To flush a lawn sprinkler's spray bar, the owner unscrews an acetal plug from its end with wet fingers; this piece is the grip that sits over the plug's head, turns it both ways and must not pull off. From the shoulder where the head meets the bar, the head is 16 mm long and tapers from 15.6 to 15.3 mm across; its outer face has a slot 4.5 mm wide and 1.5 mm deep, and at right angles to the slot two grooves, 4 mm wide and cut to 7.25 mm from the axis, run from the shoulder to 14.5 mm. It lies in the sun all summer, and we use 300,000 a year.

Turning and holding are kept apart. A bridge across the outer end, 4.3 mm wide, lies 1.5 mm deep in the plug's slot and takes the torque. Two barbs only stop the cap from pulling off: they reach in to 7.3 mm from the axis and catch about 0.35 mm behind the grooves' ends, with 0.2 mm of play. A ramp on each leads it over the head.

The cap is moulded in ASA for the sun. It is a plain ring, open on both sides of the bridge, so the mould reaches both faces of each barb from the two ends and needs no side cores. The bore follows the head's taper with 0.05 mm all round. Six rounded ribs bring the 19 mm body to 21.4 mm and give wet fingers a hold. The ring stops 0.3 mm short of the shoulder, so it doesn't rub on the bar when the plug is tight.

The part in CadQuery (millimetres):

```python
"""End cap."""

import cadquery as cq

DRAFT = 1
PLAY = 0.2
CAP_L = 16
CAP_R = 9.5
HEAD_R = 7.8
BRIDGE_W = 4.5
CATCH_Z, CATCH_Y = 1.5 - CAP_L, 7.3  # the cap's barbs

cap = (
    cq.Workplane("XZ")
    .polyline([
        (HEAD_R - 0.1, -CAP_L),
        (CAP_R - 0.3, -CAP_L),
        (CAP_R, -0.3),
        (HEAD_R + 0.05, -0.3),
    ])
    .close()
    .revolve(360, (0, 0, 0), (0, 1, 0))
)

rib = (
    cq.Workplane("YX", origin=(CAP_R, 0, -0.3))
    .placeSketch(cq.Sketch().rect(3.6, 2.4).vertices().fillet(0.8))
    .extrude(CAP_L - 0.3, taper=DRAFT)
)
for i in range(6):
    cap = cap.union(rib.rotate((0, 0, 0), (0, 0, 1), 60 * i))

# barbs
barb = (
    cq.Workplane("YZ")
    .polyline([
        (CATCH_Y, CATCH_Z + PLAY),
        (HEAD_R, CATCH_Z + PLAY),
        (HEAD_R, CATCH_Z + 2.8),
        (CATCH_Y, CATCH_Z + 1),
    ])
    .close()
    .extrude(1.7, both=True)
)
cap = cap.union(barb).union(barb.mirror("XZ"))

# bridge: it lies in the plug's slot and turns it
bridge = (
    cq.Workplane("XZ")
    .polyline([
        (-CAP_R + 0.6, 1.5 - CAP_L),
        (-CAP_R + 0.6, -CAP_L),
        (-7, -CAP_L - 1.2),
        (7, -CAP_L - 1.2),
        (CAP_R - 0.6, -CAP_L),
        (CAP_R - 0.6, 1.5 - CAP_L),
    ])
    .close()
    .extrude((BRIDGE_W - PLAY) / 2, both=True)
)
cap = cap.union(bridge)
cap = cap.cut(
    cq.Workplane("XY", origin=(0, 0, -CAP_L - 1.2))
    .box(12, 2.4, 0.5, centered=(True, True, False))
)

result = cap
```
